A player's fingers press this board's free edge to pump air into a reed instrument, with up to 30 N; it swings 20 degrees on a leather hinge inside a 361 mm wide case, with 21 mm of room behind the hinge line and 203 mm ahead of it. Measured from the hinge line toward the free edge, bellows leather is glued to the inner face out to 196 mm and 171 mm either side of centre, and a 25 mm coil spring pushes on that face with 30 N at 60 mm. Air enters under a 120 mm wide leather flap on the inner face, clamped from 88 to 100 mm and free to 130 mm, whose guard takes two 3 mm screws at 94 mm, 40 mm either side of centre and 6 mm into the board; outside, a nailed 120 x 32 mm grille is centred at 115 mm and a latch plate sits at each free corner. We need 600 a year for indoor use.

A broad, flat plywood panel gives the fingers leverage and the bellows a sound glue face. It is 346 x 210 x 9 mm, with its free edge 198 mm from the hinge, and is routed and then varnished except where it is glued.

Four 16 mm inlet holes lie in a row 115 mm from the hinge. That is the middle of the flap's free part, so the leather has 7 mm of seat before and beyond them. Their 804 mm² is spread over four holes so that the thin flap bridges only 16 mm at a time.

The spring sits in a recess 26 mm across and 3 mm deep, which stops it from walking as the board tilts. Guard pilots are 7 mm deep, and nail pilots 6 mm, so neither breaks through the 9 mm board and leaks. The outer edges are rounded to 1.5 mm for the fingers, except the one behind the hinge, which has a bevel 8 mm wide and 2.5 mm deep.

The part in FreeCAD (millimetres):

```python
"""Pump board. The hinge line is at Y = 0 on the inner face, Z = 0; the free edge lies toward -Y, the outside toward +Z."""

import FreeCAD as App
import Part
from FreeCAD import Vector

PILOT_D = 2.1
NAIL_L = 6
NAIL_PILOT = 1
BOARD_W, BOARD_H, BOARD_T, BOARD_R = 346, 210, 9, 1.5
BEVEL_W, BEVEL_DEPTH = 8, 2.5
MARGIN = 12
FREE_EDGE = MARGIN - BOARD_H
PLATE_NAILS = [(4.5, 4.5), (4.5, 36), (36, 4.5)]
FLAP_FIXED = 12
GUARD_PILOT_DEPTH = 7
VALVE_D, VALVE_HOLES = 16, [(x, -27) for x in (-39, -13, 13, 39)]
GUARD_SCREWS = [(x, -FLAP_FIXED / 2) for x in (-40, 40)]
INLET_Y = -88
GRILLE_NAILS = [(x, y) for x in (-55, 55) for y in (-11, 11)]
COIL_Y = -60
SEAT_D, SEAT_DEPTH = 26, 3
CORNER_NAILS = [
    (way * (BOARD_W / 2 - BOARD_R - x), FREE_EDGE + BOARD_R + y)
    for way in (-1, 1)
    for x, y in PLATE_NAILS
]
INLET = Vector(0, INLET_Y, 0)
GRILLE = Vector(0, INLET_Y + VALVE_HOLES[0][1], BOARD_T)
UP, DOWN = Vector(0, 0, 1), Vector(0, 0, -1)


def cylinders(diameter, depth, origin, points, direction):
    return [
        Part.makeCylinder(diameter / 2, depth, origin + Vector(x, y, 0), direction)
        for x, y in points
    ]


def moving_board():
    board = Part.makeBox(BOARD_W, BOARD_H, BOARD_T, Vector(-BOARD_W / 2, FREE_EDGE, 0))
    edges = [e for e in board.Edges if e.CenterOfMass.z > BOARD_T / 4]
    board = board.makeFillet(BOARD_R, edges)
    profile = Part.makePolygon([
        Vector(-BOARD_W, MARGIN - BEVEL_W, BOARD_T),
        Vector(-BOARD_W, MARGIN, BOARD_T - BEVEL_DEPTH),
        Vector(-BOARD_W, MARGIN, BOARD_T),
        Vector(-BOARD_W, MARGIN - BEVEL_W, BOARD_T),
    ])
    bevel = Part.Face(profile).extrude(Vector(2 * BOARD_W, 0, 0))
    nails = cylinders(NAIL_PILOT, NAIL_L, Vector(0, 0, BOARD_T), CORNER_NAILS, DOWN)
    return board.cut(bevel).cut(nails)


seat = Part.makeCylinder(SEAT_D / 2, SEAT_DEPTH, Vector(0, COIL_Y, 0))
valves = cylinders(VALVE_D, BOARD_T, INLET, VALVE_HOLES, UP)
guard_pilots = cylinders(PILOT_D, GUARD_PILOT_DEPTH, INLET, GUARD_SCREWS, UP)
grille_pilots = cylinders(NAIL_PILOT, NAIL_L, GRILLE, GRILLE_NAILS, DOWN)

result = moving_board().cut([seat] + valves + guard_pilots + grille_pilots)
Part.show(result)
```
